This ring ends a flexible vacuum hose and clamps it to an ISO-K100 port. Measured from its sealing face, it needs a rim 130 mm across and 12 mm thick, a centring recess 102.2 mm across and 4.5 mm deep, a seat for a ring of 3 mm wire centred on the rim at 5 mm, and a floor for claw clamps at 10 mm, open from 125 mm across inwards to 115 mm or less. An O-ring seals on the face, which must be Ra 0.8 micrometres or finer. From behind, a 304 stainless tube, 107.7 mm outside and 100 mm inside, with 0.5 mm chamfers outside, joins it for good and gas-tight, with no pocket open to the vacuum. The joint carries 0.6 kN along its axis, either way, and is baked at 200 °C. We make 2,000 a year.

The standard settles the outside; the joint to the tube is the real choice. 304 matches the tube, so the two can be TIG welded without filler.

The tube enters a 108 mm socket. The 0.3 mm play allows for turning scatter and weld pull. It butts on a shoulder 7.5 mm behind the sealing face, which leaves 3 mm of metal in front, up to the recess floor, and 2.5 mm of socket to centre the tube. The bore is 100 mm, flush with the tube, so the torch reaches the seam through the mouth. The socket stays open to the air behind, and no gas is trapped.

The ring is turned from hollow bar in two chuckings: back and rim first, then sealing face and recess together, so that they run true. Inside corners are R0.4, which the tube's chamfer clears. The wire groove is a half round, 1.5 mm deep. A lip 2.5 mm wide at the rim keeps the claws from slipping off.

The model, in build123d:

```python
"""Flange. Sealing face on z = 0."""

from build123d import *

BORE = 100
CHAMFER = 0.5
EDGE = 0.2  # broken edges
CORNER_R = 0.4  # turned inside corners
FLANGE_D = 130
FLANGE_T = 12
RECESS_D = 102.2  # takes the lip of an ISO100 centring ring
RECESS_DEPTH = 4.5
CLAW_GROOVE_D = 125  # takes ISO-K claws; open as far as the neck
CLAW_GROOVE_DEPTH = 2
WIRE_D = 3  # rim groove for the wire ring of an ISO-F bolt collar
WIRE_AT = 5
SHOULDER_AT = 7.5  # the neck butts here
NECK_D = 108
SOCKET_DEPTH = FLANGE_T - SHOULDER_AT
CLAW_FLOOR = FLANGE_T - CLAW_GROOVE_DEPTH
UP = (Align.CENTER, Align.CENTER, Align.MIN)


def circles(part, *places):
    """The round edges at these (diameter, height)."""
    return [edge for edge in part.edges().filter_by(GeomType.CIRCLE)
            if any(abs(2 * edge.radius - d) + abs(edge.arc_center.Z - z) < 0.01 for d, z in places)]


with BuildPart() as flange:
    Cylinder(FLANGE_D / 2, FLANGE_T, align=UP)
    Hole(BORE / 2)
    Cylinder(RECESS_D / 2, RECESS_DEPTH, align=UP, mode=Mode.SUBTRACT)
    with Locations((0, 0, FLANGE_T)):
        CounterBoreHole(NECK_D / 2, CLAW_GROOVE_D / 2, CLAW_GROOVE_DEPTH, SOCKET_DEPTH)
    with Locations((0, 0, WIRE_AT)):
        Torus(FLANGE_D / 2, WIRE_D / 2, mode=Mode.SUBTRACT)
    chamfer(circles(flange, (FLANGE_D, 0), (FLANGE_D, FLANGE_T)), CHAMFER)
    chamfer(circles(flange, (RECESS_D, 0), (BORE, RECESS_DEPTH), (CLAW_GROOVE_D, FLANGE_T), (NECK_D, CLAW_FLOOR),
                    (FLANGE_D, WIRE_AT - WIRE_D / 2), (FLANGE_D, WIRE_AT + WIRE_D / 2)), EDGE)
    fillet(circles(flange, (RECESS_D, RECESS_DEPTH), (CLAW_GROOVE_D, CLAW_FLOOR), (NECK_D, SHOULDER_AT)), CORNER_R)

result = flange.part
```
